Motor and hand lever both charge the breaker's closing spring through this gear wheel. Each has a 20-tooth pinion, module 1.5, 20° pressure angle, 64.5 mm from the wheel's axis.

The wheel runs free on a Ø20 shaft, on a lined bush 23 mm outside and 10 mm long. Measured rearward from the shaft's front shoulder, a retaining hub ends at 0 and a drive pawl begins at 13 mm. A holding pawl catches the wheel's teeth between 8 and 14 mm.

The wheel carries the drive pawl on a Ø8 pin, 28 mm from the axis. The pawl swings by 18°, and its Ø4 spring post, 12 mm from that pin, must reach through to the front. Seen from there, the post passes a point 33.6 mm from the axis, 20° clockwise of the pin. The spring's other post, Ø4, is at 40.8 mm, 23° anticlockwise.

Torque is 31 N m, at 47° a second. 1,500 a year.

The centre distance asks for 2 × 64.5 / 1.5 − 20 = 66 teeth. The wheel is 12 mm wide, which leaves 0.5 mm to the hub in front and to the pawl behind.

At the 99 mm pitch circle, 31 N m is 626 N. The holding pawl meets only 4.5 mm of the width, so that is the hard case: if the whole force fell there, a tooth would see 626 / (4.5 × 1.5 × 0.42) = 220 MPa. Tempered 42CrMo4 carries it. Nitriding then hardens the flanks against pinions and pawl, with little distortion.

The blank is a slice of bar, turned, and hobbed on its bore so that the teeth run true to it. The 23 mm bore for the bush and the 8 mm hole for the pawl's pin are ground last, as both take press fits. A 10 mm opening lets the pawl's post swing through the wheel, so its spring can lie in front, clear of the pawl.

CAD program (CadQuery, mm):

```python
"""Charging wheel. z = 0 is its rear face, 12.5 mm behind the shaft's front shoulder, and +z points to the front."""

import math
import cadquery as cq


def polar(radius, degrees):
    return cq.Vector(radius * math.cos(math.radians(degrees)), radius * math.sin(math.radians(degrees)))


PAWL_PIN_D = 8
RESET_SPRING = (0.8, 7, 10, 23, 31)
POST_D = 4
POST_NECK = 2.4
POST_WAY_D = 10


def span(spring, neck=POST_NECK):
    """Between the centres of the two pins that a tension spring hooks on."""
    return spring[4] - 2 * spring[0] - neck


MODULE, WHEEL_TEETH, BACKLASH = 1.5, 66, 0.08
WHEEL_T = 12
WHEEL_BORE = 23
NOTCH_R = 17
PAWL_R = 28
PAWL_SIDE = 117
PAWL, PAWL_WAY = polar(PAWL_R, PAWL_SIDE), PAWL_SIDE + 180 - math.degrees(math.asin(NOTCH_R / PAWL_R))
PAWL_POST_R, PAWL_POST_SIDE = 12, 152
PAWL_ANCHOR = PAWL + polar(PAWL_POST_R, PAWL_POST_SIDE + PAWL_WAY) + polar(span(RESET_SPRING), PAWL_SIDE + 80)


def teeth(count):
    """The outline of a 20 degree spur gear, with a tooth on +X."""
    pitch = MODULE * count / 2
    base, root, tip = pitch * math.cos(math.radians(20)), pitch - 1.25 * MODULE, pitch + MODULE
    involute = lambda r: math.tan(math.acos(base / r)) - math.acos(base / r)
    half = lambda r: math.degrees((math.pi * MODULE / 2 - BACKLASH) / (2 * pitch) + involute(pitch) - involute(r))
    flank = (root, pitch, tip)
    outline = cq.Workplane("XY")
    for k in range(count):
        middle = 360 * k / count
        up = [polar(r, middle - half(r)) for r in flank]
        down = [polar(r, middle + half(r)) for r in flank[::-1]]
        if k == 0:
            outline = outline.moveTo(up[0].x, up[0].y)
        else:
            outline = outline.lineTo(up[0].x, up[0].y)
        outline = (
            outline.threePointArc(up[1], up[2])
            .lineTo(down[0].x, down[0].y)
            .threePointArc(down[1], down[2])
        )
    return outline.close()


result = (
    teeth(WHEEL_TEETH)
    .pushPoints([(0, 0)]).circle(WHEEL_BORE / 2)
    .pushPoints([PAWL]).circle(PAWL_PIN_D / 2)
    # the pawl's spring post passes
    .pushPoints([PAWL + polar(PAWL_POST_R, PAWL_POST_SIDE + PAWL_WAY - 7)]).circle(POST_WAY_D / 2)
    .pushPoints([PAWL_ANCHOR]).circle(POST_D / 2)
    .extrude(WHEEL_T)
)
```
